A toy's arms are held on by magnets so that they let go when a child pulls. This part carries the magnetism across the joint. There are two joints in each toy, so 100,000 a year.

Take the joint's flat face as zero, positive toward the arm. Our magnet, 6 mm across and 3 mm thick, has its front at −2 mm inside a glass-filled plastic head; the head leaves 9 mm across for you. The arm's magnet has its front at +1 mm, behind a 1 mm plastic web with a 4.7 mm hole.

The magnets pull with about 6 N. The joint opens by tipping, and nothing may catch in the web's hole as it does. The part must never come out of the head, since the magnet sits behind it. Indoor use, with damp hands.

The magnetism has to cross 3 mm between the two magnets, so the part is a solid steel pole of that length. Soft cold-heading steel conducts it well, and at 100,000 a year one blow on wire forms the whole shape. Nickel, 5 µm thick, keeps damp hands from rusting it.

A 7.5 × 1 mm flange covers the 6 mm magnet and collects its field. It lies 1 mm under the joint's face, so the head can be moulded over it. The 6 N pull then shears a plastic ring of π × 7.5 × 1 = 23.6 mm², only 0.25 MPa.

The pole is 4.2 mm across up to the joint's face, then tapers to 3.2 mm where it meets the arm's magnet. The cone draws clear of the 4.7 mm hole as the joint tips. The flange's edges are broken slightly.

The model, in build123d:

```python
"""Magnet keeper. Its flange lies under the head's face; its pole reaches through the plastic web to the arm's magnet.
The origin is the middle of the flange's back, 2 mm behind the joint's face; +z points toward the arm."""

from build123d import *

COLLAR_X = 49
SOCKET_L = 7.2
COLLAR_WEB = 1
KEEPER_D = 7.5
KEEPER_T = 1
KEEPER_SUNK = 1
POLE_D, POLE_TIP_D = 4.2, 3.2  # beyond the joint's face a cone, which clears the web's hole as the joint tips open
COUPLING_X = COLLAR_X + SOCKET_L
NOSE_X = COUPLING_X + COLLAR_WEB
KEEPER_X = COUPLING_X - KEEPER_SUNK - KEEPER_T
KEEPER_PROFILE = ((0, 0), (KEEPER_D / 2 - 0.2, 0), (KEEPER_D / 2, 0.2), (KEEPER_D / 2, KEEPER_T - 0.2), (KEEPER_D / 2 - 0.2, KEEPER_T), (POLE_D / 2 + 0.15, KEEPER_T),
                  (POLE_D / 2, KEEPER_T + 0.15), (POLE_D / 2, COUPLING_X - KEEPER_X), (POLE_TIP_D / 2, NOSE_X - KEEPER_X), (0, NOSE_X - KEEPER_X))


def turned(outline, axis=Axis.Z, plane=Plane.XZ, mode=Mode.ADD):
    """Revolves an outline of corners (radius, height); a third number rounds that corner."""
    with BuildSketch(plane) as section:
        Polygon(*[corner[:2] for corner in outline], align=None)
        for r, z, round_off in (corner for corner in outline if len(corner) == 3):
            fillet(section.vertices().sort_by_distance((r, z, 0))[0], round_off)
    revolve(section.sketch, axis, mode=mode)


with BuildPart() as keeper:
    turned(KEEPER_PROFILE)

result = keeper.part
```
